Under the bow of a pool vehicle, one member carries a camera that looks down and two marker droppers. One is needed a year. Datum: the camera's axis at the member's underside; x along the vehicle, y across.

- It spans two side plates, 332 mm between the floors of their seats, which are 80.3 mm wide in x. Three M4 screws enter from outside each plate at x = -32, 0 and 32, 16 mm above the underside; no loose nuts.
- The camera's 110 mm flange stands on top, with a clear view 72 mm across and six M4 screws on a 50.5 mm radius, the first at 30 degrees.
- Droppers stand on top at y = ±112: 42 mm flanges, two M3 screws each at x = ±17. A 20 mm ball falls through.
- Load: 10 N in air at the middle.
- Chlorinated water; water should pass up and down freely.

The piece is a flat web with two upright ends, so it is cut and bent from one 3 mm sheet of 5052, which bends at a 3 mm radius without cracking, and then anodised.

The seats allow a web 80 mm wide, but the camera's flange is 110 mm. A 116 mm disc in the middle carries the flange, with an 80 mm hole that stays clear of the 72 mm view. The ring left there is the most stressed section: 10 x 332/4 = 830 N mm on two strips 18 mm wide gives 15 MPa.

The tabs are 24 mm high and have 5.4 mm holes for clinch nuts, so the M4 screws need no spanner inside. Each ball drops through a 22 mm hole. Four slots of 52 x 18 mm let water through; they lie clear of the disc, the droppers' screws and the bends.

The part in build123d (millimetres):

```python
"""Camera tray."""

import math
from build123d import *

CLEAR = {3: 3.4, 4: 4.5, 5: 5.5, 6: 6.6, 10: 10.2}
CLINCH_HOLE = 5.4
SHEET = 3
ACETAL = 10
FRAME_IN = 165
FRAME_OUT = FRAME_IN + ACETAL
SEAT = 1
SPAN = FRAME_IN + SEAT
TAB_HOLE, TAB_H = 16, 24  # from the outer face of a bent cross member to its screws, and to the end of its tabs
CAMERA_FLANGE_D = 110
WINDOW_CLEAR = 72
BEZEL_SCREW_R = 50.5
CAMERA_TRAY_W = 80
CAMERA_TRAY_SCREWS = (-32, 0, 32)
DROPPER_Y = 112
DROPPER_SCREW = 17
MARKER_D = 20
Y = Vector(0, 1, 0)
Z = Vector(0, 0, 1)
SIDES = (-1, 1)
ON_BASE = (Align.CENTER, Align.CENTER, Align.MIN)


def outline(corners):
    """A sketch through corners (x, y, radius)."""
    with BuildSketch() as sketch:
        Polygon(*[c[:2] for c in corners])
        for x, y, radius in corners:
            if radius:
                fillet(sketch.vertices().sort_by_distance((x, y, 0))[0], radius)
    return sketch.sketch


def circle_of(radius, count, start=0):
    return [(radius * math.cos(a), radius * math.sin(a)) for a in (math.radians(start + 360 * k / count) for k in range(count))]


def level(points, z):
    return [(x, y, z) for x, y in points]


def drilled(points, along, d, depth):
    with Locations(*[Plane(p, z_dir=along) for p in points]):
        Cylinder(d / 2, depth, align=ON_BASE, mode=Mode.SUBTRACT)


def channel(plan, tab, screws, t=SHEET):
    """A cross member: the web as in plan, with a tab bent up at each side plate and holes for its clinch nuts."""
    with BuildSketch(Plane.YZ) as section:
        RectangleRounded(2 * SPAN, 200, 2 * t, align=(Align.CENTER, Align.MIN))
        with Locations((0, t)):
            RectangleRounded(2 * (SPAN - t), 200, t, align=(Align.CENTER, Align.MIN), mode=Mode.SUBTRACT)
    with BuildSketch(Plane.XZ) as side:
        add(outline(tab))
        Rectangle(400, 4 * t)
    extrude(section.sketch, 150, both=True)
    extrude(plan, 100, dir=Z, mode=Mode.INTERSECT)
    extrude(side.sketch, FRAME_OUT, both=True, mode=Mode.INTERSECT)
    drilled([(x, -FRAME_OUT, z) for x, z in screws], Y, CLINCH_HOLE, 2 * FRAME_OUT)


half = CAMERA_TRAY_W / 2
with BuildSketch() as plan:
    Rectangle(CAMERA_TRAY_W, 2 * SPAN)
    Circle(CAMERA_FLANGE_D / 2 + 3)
    Circle(WINDOW_CLEAR / 2 + 4, mode=Mode.SUBTRACT)
    with Locations(*[(0, a * y) for a in SIDES for y in (76, 144)]):
        SlotOverall(52, 18, mode=Mode.SUBTRACT)
with BuildPart() as tray:
    channel(plan.sketch, [(-half, 0, 0), (half, 0, 0), (half, TAB_H, 5), (-half, TAB_H, 5)], [(x, TAB_HOLE) for x in CAMERA_TRAY_SCREWS])
    drilled(level(circle_of(BEZEL_SCREW_R, 6, 30), 0), Z, CLEAR[4], SHEET)
    drilled([(0, a * DROPPER_Y, 0) for a in SIDES], Z, MARKER_D + 2, SHEET)
    drilled([(b * DROPPER_SCREW, a * DROPPER_Y, 0) for a in SIDES for b in SIDES], Z, CLEAR[3], SHEET)

result = tray.part
```
